Please design the toothed rack for an overhead robot track. Several lie end to end for a run of at least 3.65 m, and our machines take pieces up to 1 m.

- The mating pinion has module 3, 24 teeth and a 20° pressure angle. It overlaps the rack's width by 25 mm.
- Measured from the pitch line, a straight shoulder backs the rack at 25 mm.
- The rack seats on a 9.2 mm pad under a 12.7 mm beam wall. The pad will be drilled, and the wall tapped, to suit your screws.
- Peak drive force is 2,600 N in either direction, at 1.5 m/s.

The pitch must carry on across each joint. Greased, in metal dust. 600 a year.

A hundred teeth of module 3 make 100 × π × 3 = 942.5 mm, which fits the machines, and four lengths cover 3,770 mm. Each end lies in the middle of a tooth gap, so no tooth is split. Each end is also 0.2 mm short. The 0.4 mm gap lets a gauge rack, laid across the joint, set the pitch.

The teeth see about 2,600 / (25 × 3 × 0.48) = 72 MPa in bending. Wear matters more, so the C45 bar is hardened after the teeth are cut, and then ground.

The section is 28 × 28 mm: 3 mm of tooth above the pitch line and 25 mm from there to the shoulder. Seven M8 screws, 134.6 mm apart, sit in 9 mm counterbores. At 20 kN each and friction of 0.15 they hold 21 kN, eight times the drive force.

The part in CadQuery (millimetres):

```python
"""Rack. The pitch line is y = 0; both ends lie in the middle of a gap."""

import math
import cadquery as cq

RACK_M = 3
RACK_TEETH = 100
RACK_W = 28
RACK_SCREWS = 7
BACKLASH = 0.05
RACK_PITCH = math.pi * RACK_M
RACK_L = RACK_TEETH * RACK_PITCH
RACK_SHORT = 0.2
CLEARANCE = {3: 3.4, 4: 4.5, 5: 5.5, 6: 6.6, 8: 9, 10: 11, 16: 18}
COUNTERBORE = {3: 6, 4: 8, 5: 10, 6: 11, 8: 14, 10: 18, 16: 34}

# the workplane on the underside has its y axis along -Y
screws = [(RACK_L * (k + 0.5) / RACK_SCREWS, -(RACK_W / 2 + 0.5)) for k in range(RACK_SCREWS)]

gap = lambda y: RACK_PITCH / 4 + BACKLASH * RACK_M / 2 - y * math.tan(math.radians(20))
tip, root = -RACK_M, 1.25 * RACK_M
teeth = [
    (k * RACK_PITCH + x, y)
    for k in range(RACK_TEETH)
    for x, y in (
        (gap(root), root),
        (gap(tip), tip),
        (RACK_PITCH - gap(tip), tip),
        (RACK_PITCH - gap(root), root),
    )
]

result = (
    cq.Workplane("XY")
    .polyline([
        (RACK_SHORT, root),
        *teeth,
        (RACK_L - RACK_SHORT, root),
        (RACK_L - RACK_SHORT, tip + RACK_W),
        (RACK_SHORT, tip + RACK_W),
    ])
    .close()
    .extrude(-RACK_W)
    .faces("<Z")
    .workplane(origin=(0, 0, -RACK_W))
    .pushPoints(screws)
    .cboreHole(CLEARANCE[8], COUNTERBORE[8], 9)
)
```
